This is the body of a pneumatic gripper, 1,500 a year and at most 200 g; heights count from the mounting face, angles from jaw 1. Three hardened jaws (0, 120, 240°; foot 16.95 x 8.95 mm at 28 mm height, neck 9.8 mm) slide 6 mm in it radially, each taking 276 N at 105 mm height or a 660 N upward pull, and are driven by a three-armed hook on a 13.94 mm stem and a 43.75 mm piston at up to 8 bar, whose seal sweeps heights 10.8 to 19.8 mm and which must stop against a face at 17.5 mm. It also meets a rear cover (face at 4.4 mm, spigot 43.85 mm, M3 screws at 27.6 mm radius), M5 screws at 28.5 mm (60, 180, 300°), 4 mm pins at 28 mm (90, 270°), 5 mm switches at 28 mm (0, 240°), 7.5 mm ejector pegs at 17.8 mm (60, 180, 300°), a top plate at 43 mm, two M5 air fittings or, in their place, two air ports in the cover at 27.7 mm (165, 194°), a bracket on an M3 screw (120°) and a 25 x 10 mm label (30°). Under its foot each jaw has a dovetail for a switch cam, which an M3 lock screw in the jaw's side clamps at 30.5 mm height.

At 200 g the body has to be aluminium, and tilting jaws ask for a strong one: 7075-T6, turned from bar, milled from both ends and from the sides, then hard anodised so that steel jaws can slide on it directly.

The T-slots are 17 x 9 mm with a 10 mm neck. That is 0.05 mm more than the foot, and the coat takes 0.03 mm of it. Their inside corners have R0.8, because a tilted jaw levers the lips upward. From 29 mm radius outward, a 0.2 mm relief keeps the jaw off the lips' free ends.

The cylinder is 44 mm wide. A 20 mm boss hangs from its roof down to 17.5 mm. Boss and roof guide the stem on both sides of a seal groove, and the boss stops the piston. The side ports lie at heights of 9.5 and 21 mm, so their 1.8 mm airways miss the seal's run. The switch channels start 25 mm from the axis and leave 3 mm of cylinder wall, but only 1.65 mm beside the groove of the cover's seal and 1.2 mm at that groove's flared mouth.

The part in build123d (millimetres):

```python
"""Housing."""

import math
from build123d import *

BODY_D = 64
HEIGHT = 43
COVER_T = 4.4
JAW_COUNT = 3
JAW_ANGLES = tuple(360 // JAW_COUNT * k for k in range(JAW_COUNT))
SECTOR_ANGLES = tuple(a + 180 // JAW_COUNT for a in JAW_ANGLES)
EDGE = 0.3  # chamfer of edges and mouths
JAW_PLAY = 0.05
TAP_DRILL = {2.5: 2.05, 3: 2.5, 4: 3.3, 5: 4.2, 6: 5}
DRILL_POINT = 140
TAP_MOUTH = 0.2
SLOPE_TOP = 22  # from the axis to the upper edge
SLOPE_ANGLE = 30
BEVEL = 0.5
BOLT_R = 28.5
BOLT_HOLE = 5.3
SEAT_Z = 25
SEAT_W, SEAT_BEVEL = 10.5, 0.4
DOWEL_D, DOWEL_DEPTH, DOWEL_R, DOWEL_ANGLES = 4, 6, 28, (90, 270)  # H7
REAM_STOCK, REAM_ROOM = 0.2, 1  # a reamed hole is drilled so much smaller and deeper
SLOT_Z = 28
SLOT_W, SLOT_H, SLOT_R = 17, 9, 0.8
SLOT_END = 8  # centre of the round inner end
NECK_W = 10
TROUGH_MOUTH, TROUGH_DEPTH = 11, 0.6  # relief along the floor, at the slot's mouth
TROUGHS = ((TROUGH_MOUTH, 31), (8.5, 17))  # width and inner end: behind the mouth it lies under the dovetail only
FLOOR_Z, POCKET_X = 27.3, 15  # pocket of the wedge hook: floor, and centre of each round end
HUB_D = 14.5  # lets the stem pass
NOTCH_W, NOTCH_OUT, NOTCH_R = 4.5, 1.8, 1.5  # room for the lock screw in the slot's wall
NOTCH_X = 26  # its inner end
EASE, EASE_H, EASE_R = 0.2, 5, 1.1  # two shallow reliefs at the slot's mouth: depth, height and corner
WALL_EASE_X, WALL_EASE_Z = 22, SLOT_Z + 0.1  # in the walls: room for the flanks of the dovetail, which the lock screw spreads
LIP_EASE_X, LIP_EASE_W = 29, SLOT_W - EASE  # under the lips: keeps a tilted jaw off their free ends
STAR_R, STAR_D = 17.8, 7.5
STAR_DEPTH = 15
STAR_LOCK_Z, STAR_LOCK_D, STAR_LOCK_X = 36.7, 6, 18
STAR_LOCK_M = 3
STAR_X, STAR_Y = STAR_R * math.cos(math.radians(SECTOR_ANGLES[0])), STAR_R * math.sin(math.radians(SECTOR_ANGLES[0]))
SWITCH_ANGLES = (JAW_ANGLES[0], JAW_ANGLES[2])
SWITCH_X, SWITCH_SLOT_W, SWITCH_SLOT_Z = 28, 6, 14.3
SWITCH_BEVEL_X = 28.2  # apex of the 90 degree bevel on the two edges of the housing's slot
SWITCH_D = 5.1
CLAMP_TURN, CLAMP_SEAT, CLAMP_Z, CLAMP_D = 270, 10.3, 20.2, 6  # counterbore for the screw that clamps each; the angle counts from its jaw
CLAMP_M = 3
CLIP_Y, CLIP_MOUTH = 8.5, 1.7  # countersunk thread beside it
BRACKET_ANGLE = JAW_ANGLES[1]
FLAT_X, FLAT_Z = 30.2, 5.4
BRACKET_Z, BRACKET_M, BRACKET_MOUTH = 9.3, 3, 0.6
BRACKET_THREAD, BRACKET_DRILL = 5, 6.2  # depths
CHANNEL_Z, CHANNEL_W, CHANNEL_FROM, CHANNEL_TO = 19.7, 7, -14.3, 23
CHANNEL_X = 26  # its floor
LABEL_ANGLE, LABEL_Z, LABEL_X = 30, 17.5, 31
LABEL_L = 25
LABEL_W = 10
LABEL_GAP = 0.2
BORE_D, ROOF_Z, ROOF_FILLET = 44, 22, 0.4
STEM_BORE = 14
BOSS_D, BOSS_Z, BOSS_FILLET = 20, 17.5, 1  # hangs from the roof: the bearing of the stem, and the stop of the piston
LEAD_R, LEAD_L = 0.45, 0.8  # lead-in for the piston's seal and the cover's
COVER_GLAND_D, COVER_GLAND_H = 46.7, 2.3
STEM_GLAND_D, STEM_GLAND_W, STEM_GLAND_Z = 16.9, 2.2, 21.2
PORTS = {"A": (165, 9.5), "B": (194, 21)}  # angle and height
PORT_M, PORT_THREAD, PORT_DRILL = 5, 5, 6.5
PORT_SPOT_D, PORT_SPOT_R = 8, 31.5
AIRWAY_D, RISER_R = 1.8, 26.5
BASE_PORT_R = 27.7
PORT_GLAND_D, PORT_GLAND_H = 6.7, 0.75
COVER_SCREW_M = 3
COVER_SCREW_R = 27.6
COVER_SCREW_ANGLES = (25, 75, 105, 145, 215, 255, 285, 335)
COVER_THREAD = 7
COVER_DRILL = 8.5
JAW_Z = SLOT_Z + JAW_PLAY / 2
LOCK_Z = 2.5
PLATE_SCREW_M = 2.5
PLATE_SCREW_R = 9.8
PLATE_THREAD = 4.8
PLATE_DRILL = 5.5
DOWN = (Align.CENTER, Align.CENTER, Align.MAX)
UP = (Align.CENTER, Align.CENTER, Align.MIN)


def polar(r, angle):
    return r * math.cos(math.radians(angle)), r * math.sin(math.radians(angle))


def side(angle, r):
    """The plane that faces outward at this angle, r from the axis: x runs anticlockwise, y is the height."""
    return Plane(origin=(*polar(r, angle), 0), x_dir=(*polar(1, angle + 90), 0), z_dir=(*polar(1, angle), 0))


def point_length(d):
    return d / 2 / math.tan(math.radians(DRILL_POINT / 2))


def countersink(d):
    """A 90 degree cone, d across at the current locations."""
    Cone(0, d / 2, d / 2, align=DOWN, mode=Mode.SUBTRACT)


def drilled(d, depth, mouth=0.0):
    """A hole with the drill's point, at the current locations."""
    Cylinder(d / 2, depth, align=DOWN, mode=Mode.SUBTRACT)
    with Locations((0, 0, -depth)):
        Cone(0, d / 2, point_length(d), align=DOWN, mode=Mode.SUBTRACT)
    if mouth:
        countersink(d + 2 * mouth)


def tapped(m, thread, depth, mouth=TAP_MOUTH):
    drilled(TAP_DRILL[m], depth)
    Cylinder(m / 2, thread, align=DOWN, mode=Mode.SUBTRACT)
    countersink(m + 2 * mouth)


def reamed(d, depth, under=0.0):
    drilled(d - REAM_STOCK, depth + REAM_ROOM)
    Cylinder((d - under) / 2, depth, align=DOWN, mode=Mode.SUBTRACT)
    countersink(d + 2 * EDGE)


def switch_slots():
    """The outline of the lengthwise slots for the switches and their leads."""
    with BuildSketch() as sketch:
        with Locations(*[Rot(0, 0, a) * Pos(SWITCH_X + SWITCH_SLOT_W, 0) for a in SWITCH_ANGLES]):
            SlotCenterToCenter(2 * SWITCH_SLOT_W, SWITCH_SLOT_W)
    return sketch.sketch


r = BODY_D / 2
with BuildPart() as t_slot:
    with BuildSketch(Plane.XY.offset(SLOT_Z)):
        with Locations((SLOT_END + r / 2, 0)):
            SlotCenterToCenter(r, SLOT_W)
    extrude(amount=SLOT_H)
    fillet(t_slot.edges().filter_by(Plane.XY), SLOT_R)

with BuildPart() as housing:
    with Locations((0, 0, COVER_T)):
        Cylinder(r, HEIGHT - COVER_T, align=UP)
    chamfer(housing.edges().sort_by(Axis.Z)[0], EDGE)

    # Sloped faces, bevelled all round
    for angle in SECTOR_ANGLES:
        with Locations(Rot(0, 0, angle) * Pos(SLOPE_TOP, 0, HEIGHT) * Rot(0, 90 - SLOPE_ANGLE, 0)):
            Box(BODY_D, BODY_D, r, align=UP, mode=Mode.SUBTRACT)
    chamfer([e for e in housing.edges() if e.center().Z > SEAT_Z], BEVEL)

    # Bolt seats, bevelled where they meet the slopes
    with BuildSketch(Plane.XY.offset(SEAT_Z)):
        with PolarLocations(BOLT_R + SEAT_W / 2, JAW_COUNT, SECTOR_ANGLES[0]):
            SlotCenterToCenter(SEAT_W, SEAT_W)
    extrude(amount=HEIGHT, mode=Mode.SUBTRACT)
    chamfer([e for e in housing.edges(Select.LAST).filter_by(GeomType.ELLIPSE) if math.hypot(e.center().X, e.center().Y) < BOLT_R], SEAT_BEVEL)

    # Cylinder, boss, stem bore and their glands
    bore, boss, stem, gland = BORE_D / 2, BOSS_D / 2, STEM_BORE / 2, COVER_GLAND_D / 2
    step = COVER_T + COVER_GLAND_H
    with BuildSketch(Plane.XZ) as room:
        Polygon((0, COVER_T), (gland + LEAD_R, COVER_T), (gland, COVER_T + LEAD_L), (gland, step), (bore + LEAD_R, step),
                (bore, step + LEAD_L), (bore, ROOF_Z), (boss, ROOF_Z), (boss, BOSS_Z), (stem + EDGE, BOSS_Z), (stem, BOSS_Z + EDGE),
                (stem, FLOOR_Z - HUB_D / 2 + stem), (HUB_D / 2, FLOOR_Z), (HUB_D / 2, HEIGHT - EDGE), (HUB_D / 2 + EDGE, HEIGHT), (0, HEIGHT), align=None)
        fillet(room.vertices().sort_by_distance((bore, ROOF_Z, 0))[0], ROOF_FILLET)
        fillet(room.vertices().sort_by_distance((boss, ROOF_Z, 0))[0], BOSS_FILLET)
        with Locations((0, STEM_GLAND_Z)):
            Rectangle(STEM_GLAND_D / 2, STEM_GLAND_W, align=Align.MIN)
    revolve(axis=Axis.Z, mode=Mode.SUBTRACT)

    for angle in JAW_ANGLES:
        # T-slot
        with BuildSketch(side(angle, 0)):
            with BuildLine():
                Polyline((0, SLOT_Z), (NECK_W / 2, SLOT_Z), (NECK_W / 2, HEIGHT - EDGE), (NECK_W / 2 + EDGE, HEIGHT), (0, HEIGHT))
                mirror(about=Plane.YZ)
            make_face()
        extrude(amount=r, mode=Mode.SUBTRACT)
        add(t_slot.part, rotation=(0, 0, angle), mode=Mode.SUBTRACT)
        with BuildSketch(Plane.XY.offset(FLOOR_Z)):
            with Locations(Rot(0, 0, angle) * Pos(POCKET_X / 2, 0)):
                SlotCenterToCenter(POCKET_X, NECK_W)
        extrude(amount=SLOT_Z - FLOOR_Z, mode=Mode.SUBTRACT)
        for width, end in TROUGHS:
            with BuildSketch(side(angle, end)):
                with BuildLine():
                    ThreePointArc((-width / 2, SLOT_Z), (0, SLOT_Z - TROUGH_DEPTH), (width / 2, SLOT_Z))
                    Line((width / 2, SLOT_Z), (-width / 2, SLOT_Z))
                make_face()
            extrude(amount=r, mode=Mode.SUBTRACT)
        with BuildSketch(side(angle, NOTCH_X)):
            with Locations((SLOT_W / 2 + NOTCH_OUT - NOTCH_W / 2, JAW_Z + LOCK_Z)):
                RectangleRounded(NOTCH_W, NOTCH_W, NOTCH_R)
        extrude(amount=r, mode=Mode.SUBTRACT)

        # Reliefs in its walls and under its lips
        with BuildSketch(side(angle, WALL_EASE_X)), Locations((0, WALL_EASE_Z)):
            RectangleRounded(SLOT_W + 2 * EASE, EASE_H, EASE_R, align=(Align.CENTER, Align.MIN))
        extrude(amount=r, mode=Mode.SUBTRACT)
        with BuildSketch(side(angle, LIP_EASE_X)), Locations((0, SLOT_Z + SLOT_H + EASE)):
            RectangleRounded(LIP_EASE_W, EASE_H, EASE_R, align=(Align.CENTER, Align.MAX))
        extrude(amount=r, mode=Mode.SUBTRACT)

        # Lock screw of the ejector star
        with Locations(side(angle, STAR_LOCK_X)), Locations((STAR_Y, STAR_LOCK_Z)):
            Cylinder(STAR_LOCK_D / 2, r, align=UP, mode=Mode.SUBTRACT)
            Cylinder(STAR_LOCK_M / 2, STAR_LOCK_X - STAR_X, align=DOWN, mode=Mode.SUBTRACT)

    # Bolt holes, star bores and plate threads
    with Locations((0, 0, SEAT_Z)), PolarLocations(BOLT_R, JAW_COUNT, SECTOR_ANGLES[0]):
        drilled(BOLT_HOLE, SEAT_Z, TAP_MOUTH)
    with Locations((0, 0, HEIGHT)):
        with PolarLocations(STAR_R, JAW_COUNT, SECTOR_ANGLES[0]):
            drilled(STAR_D, STAR_DEPTH, TAP_MOUTH)
        with PolarLocations(PLATE_SCREW_R, JAW_COUNT, SECTOR_ANGLES[0]):
            tapped(PLATE_SCREW_M, PLATE_THREAD, PLATE_DRILL)

    # Switch seats under jaws 1 and 3
    extrude(switch_slots(), amount=SWITCH_SLOT_Z, mode=Mode.SUBTRACT)
    for angle in SWITCH_ANGLES:
        with BuildSketch(Plane.XY.rotated((0, 0, angle))):
            with Locations((SWITCH_BEVEL_X + r / 2, 0)):
                RegularPolygon(r / 2, 4)
        extrude(amount=SWITCH_SLOT_Z, mode=Mode.SUBTRACT)
        with Locations((*polar(SWITCH_X, angle), SLOT_Z)):
            Cylinder(SWITCH_D / 2, SLOT_Z, align=DOWN, mode=Mode.SUBTRACT)
        with Locations(side(angle + CLAMP_TURN, CLAMP_SEAT)), Locations((SWITCH_X, CLAMP_Z)):
            Cylinder(CLAMP_D / 2, r, align=UP, mode=Mode.SUBTRACT)
            Cylinder(CLAMP_M / 2, CLAMP_SEAT, align=DOWN, mode=Mode.SUBTRACT)
        with Locations(side(angle, r)), Locations((CLIP_Y, CLAMP_Z)):
            tapped(BRACKET_M, r - FLAT_X + BRACKET_THREAD, r - FLAT_X + BRACKET_DRILL, CLIP_MOUTH)

    # Bracket seat under jaw 2
    with BuildSketch(side(BRACKET_ANGLE, FLAT_X)):
        with Locations((0, FLAT_Z)):
            Rectangle(r, CHANNEL_Z - CHANNEL_W / 2 - FLAT_Z, align=(Align.CENTER, Align.MIN))
    extrude(amount=r, mode=Mode.SUBTRACT)
    with BuildSketch(side(BRACKET_ANGLE, CHANNEL_X)):
        with Locations(((CHANNEL_FROM + CHANNEL_TO) / 2, CHANNEL_Z)):
            SlotOverall(CHANNEL_TO - CHANNEL_FROM, CHANNEL_W)
    extrude(amount=r, mode=Mode.SUBTRACT)
    with Locations(side(BRACKET_ANGLE, FLAT_X)), Locations((0, BRACKET_Z)):
        tapped(BRACKET_M, BRACKET_THREAD, BRACKET_DRILL, BRACKET_MOUTH)

    # Pocket of the label
    with BuildSketch(side(LABEL_ANGLE, LABEL_X)):
        with Locations((0, LABEL_Z)):
            SlotOverall(LABEL_L + 2 * LABEL_GAP, LABEL_W + 2 * LABEL_GAP, rotation=90)
    extrude(amount=r, mode=Mode.SUBTRACT)

    # Side ports, each with an airway into the cylinder and a riser from the base
    rear = Plane.XY.offset(COVER_T).location * Rot(180, 0, 0)
    for angle, z in PORTS.values():
        with Locations(side(angle, PORT_SPOT_R)), Locations((0, z)):
            Cylinder(PORT_SPOT_D / 2, r, align=UP, mode=Mode.SUBTRACT)
            tapped(PORT_M, PORT_THREAD, PORT_DRILL)
            Cylinder(AIRWAY_D / 2, PORT_SPOT_R - bore + 1, align=DOWN, mode=Mode.SUBTRACT)
        with Locations(Pos(*polar(BASE_PORT_R, angle)) * rear):
            Cylinder(PORT_GLAND_D / 2, PORT_GLAND_H, align=DOWN, mode=Mode.SUBTRACT)
        with Locations(Pos(*polar(RISER_R, angle)) * rear):
            drilled(AIRWAY_D, z - COVER_T)

    # Cover threads and pin holes
    with Locations(*[Pos(*polar(COVER_SCREW_R, a)) * rear for a in COVER_SCREW_ANGLES]):
        tapped(COVER_SCREW_M, COVER_THREAD, COVER_DRILL)
    with Locations(*[Pos(*polar(DOWEL_R, a)) * rear for a in DOWEL_ANGLES]):
        reamed(DOWEL_D, DOWEL_DEPTH)

result = housing.part
```
